The left wrist of a robot looks like a drum lying crosswise. One half belongs to the forearm. The half wanted here moves, and carries the hand.

Datum: the wrist's axis, along x. z points up the forearm when the arm hangs.

- Fixed half: 74 mm across, from x = −47 to 10. The new half continues it and ends by x = 50.
- Reducer inside: 69 mm across. Its output face is at x = 34, with eight M3 threads on a 34 mm circle and a centring ring 23 mm across, 3.5 mm proud.
- The hand hangs from a 9 mm shaft with a flat, pointing up at x = 0, y = −9. It enters from z = −50 up to −40. The hand's top is at z = −51.
- A 2.5 mm cable leaves the reducer's middle and must follow ±90° of hand twist.
- A cap 68.7 mm across and 1.21 mm thick is glued into the outer end, and closes it.
- Wrist torque peaks at 28 N·m. Payload: 2 kg at z = −137.
- 10 a year.

The hand hangs in the middle, at x = 0, but the moving half starts beyond x = 10. The part is therefore a drum with a foot that reaches back under the fixed half. One milled piece of 6061 does this without a joint in the load path.

The drum's wall is 1.5 mm, which leaves 1 mm round the reducer. A 6 mm web bolts to the output and is recessed for the centring ring. If the recess were 3.5 mm deep, exactly the ring's height, a ring slightly too tall would hold the web off the output. It is therefore 3.7 mm deep, which leaves 2.3 mm of web over the ring.

The foot is 32 mm thick and 52 mm deep. Its top is hollowed to 37.5 mm radius, so it clears the fixed half by 0.5 mm. It joins the drum over 5.5 mm of thickness. With the payload pulling sideways, 100 mm below that neck, the neck sees 1,960 / (52 × 5.5² / 6) = 7.5 MPa. The drum's thin wall behind it is weaker and must be tested.

The shaft goes 10 mm into the foot, and an M4 set screw bears on its flat. Round it a groove 3 mm deep holds a coil of the cable, which winds and unwinds as the hand twists.

CAD program (CadQuery, mm):

```python
"""Wrist drum. The moving end of the wrist, with the left hand's root."""

import cadquery as cq

# the size 14 module
CAN_FLANGE = 5
GEAR_OUT = 19
GEAR_SHAFT = 18
OUT_PCD = 34
OUT_HOLES = 8
OUT_CLEAR = 3.4

PILOT_H = 3.5
PILOT_GAP = 0.2  # the recess is this much deeper than the ring is high, so that the web lies on the output
CABLE_WAY = 11
LEAD_IN = 0.5
WRIST_D = 74
WRIST_L = 94
ROOT = (32, 52, 50)  # the hand's root: thickness, depth, reach
PALM_TOP = -51
DRUM_WALL = 1.5
DRUM_END = 1.21
DRUM_SEAM = 0.5
SPAR_X = 2
WRIST_RING_T = 8
WRIST_WEB = 6
PALM_ROOF = 5.5
TWIST_Y = -9
TWIST_SHAFT = (9, 16.5, 4)
COIL_ROOM = (12, 29, 3)  # the hand's cable lies coiled in the root: inside, outside, depth

WRIST_BORE = WRIST_D - 2 * DRUM_WALL
WRIST_SEAM = SPAR_X + WRIST_RING_T
ROOT_SCREW_Z = 6.5 - ROOT[2]
MOTOR_TOP = PALM_TOP - PALM_ROOF

face = WRIST_SEAM + CAN_FLANGE + GEAR_OUT
end, seam, r = WRIST_L / 2, WRIST_SEAM + DRUM_SEAM, WRIST_D / 2
thick, deep, reach = ROOT


def side(x):
    """The sketch plane (y, z) at that x."""
    return cq.Workplane("YZ", origin=(x, 0, 0))


def root_block(start, stop):
    return side(start).center(0, -(reach + 10) / 2).rect(deep, reach - 10).extrude(stop - start)


# the root joins the rim, with the inside corners rounded for the cutter
corner_z = -((r**2 - (deep / 2) ** 2) ** 0.5)
drum = (
    side(seam)
    .circle(r)
    .extrude(thick / 2 - seam)
    .union(root_block(seam, thick / 2))
    .edges("|X")
    .edges(cq.selectors.BoxSelector((seam - 1, -deep / 2 - 1, corner_z - 1), (thick / 2 + 1, deep / 2 + 1, corner_z + 1)))
    .fillet(7)
)

# the rest of the root, clear of the wrist's fixed end
behind = root_block(-thick / 2, seam).cut(side(-thick / 2).circle(r + DRUM_SEAM).extrude(seam + thick / 2))
drum = drum.union(behind).union(side(thick / 2).circle(r).extrude(end - thick / 2))

# twist shaft's bore with a lead-in, and its screw
twist_r = TWIST_SHAFT[0] / 2
twist_top = MOTOR_TOP + TWIST_SHAFT[1] + 0.5
twist_bore = (
    cq.Workplane("XZ", origin=(0, TWIST_Y, 0))
    .polyline([(0, -reach), (twist_r + LEAD_IN, -reach), (twist_r, -reach + LEAD_IN), (twist_r, twist_top), (0, twist_top)])
    .close()
    .revolve(360, (0, 0), (0, 1))
)
twist_screw = side(1).center(TWIST_Y, ROOT_SCREW_Z).circle(2).extrude(thick / 2 - 1)
drum = drum.cut(twist_bore).cut(twist_screw)

# coil room, open to the front
coil_origin = (0, TWIST_Y, -reach)
coil_room = (
    cq.Workplane("XY", origin=coil_origin)
    .circle(COIL_ROOM[1] / 2)
    .extrude(COIL_ROOM[2])
    .union(cq.Workplane("XY", origin=coil_origin).box(thick, 16, COIL_ROOM[2], centered=(False, True, False)))
    .cut(cq.Workplane("XY", origin=coil_origin).circle(COIL_ROOM[0] / 2).extrude(COIL_ROOM[2]))
)
drum = drum.cut(coil_room)

# bores on both sides of the web
drum = (
    drum.cut(side(seam).circle(WRIST_BORE / 2).extrude(face - seam))
    .cut(side(face + WRIST_WEB).circle(WRIST_BORE / 2 - 2).extrude(end - face - WRIST_WEB))
    .cut(side(end - DRUM_END).circle(WRIST_BORE / 2 - 1).extrude(DRUM_END))
)

# pilot recess, cable way and screw holes for the module's output
pilot_r = (GEAR_SHAFT + 5) / 2
pilot_depth = PILOT_H + PILOT_GAP
pilot = (
    cq.Workplane("XY", origin=(face, 0, 0))
    .polyline([(0, 0), (0, pilot_r + LEAD_IN), (LEAD_IN, pilot_r), (pilot_depth, pilot_r), (pilot_depth, 0)])
    .close()
    .revolve(360, (0, 0), (1, 0))
)
drum = (
    drum.cut(pilot)
    .cut(side(face).circle(CABLE_WAY / 2).extrude(WRIST_WEB))
    .cut(side(face).polarArray(OUT_PCD / 2, 22.5, 360, OUT_HOLES).circle(OUT_CLEAR / 2).extrude(WRIST_WEB))
    .cut(side(face).center(0, -30).circle(3).extrude(WRIST_WEB))  # cable way
    .cut(cq.Workplane("XY", origin=(face - 6, 0, -r - 1)).circle(3).extrude(r + 1 - 30))
)

result = drum
```
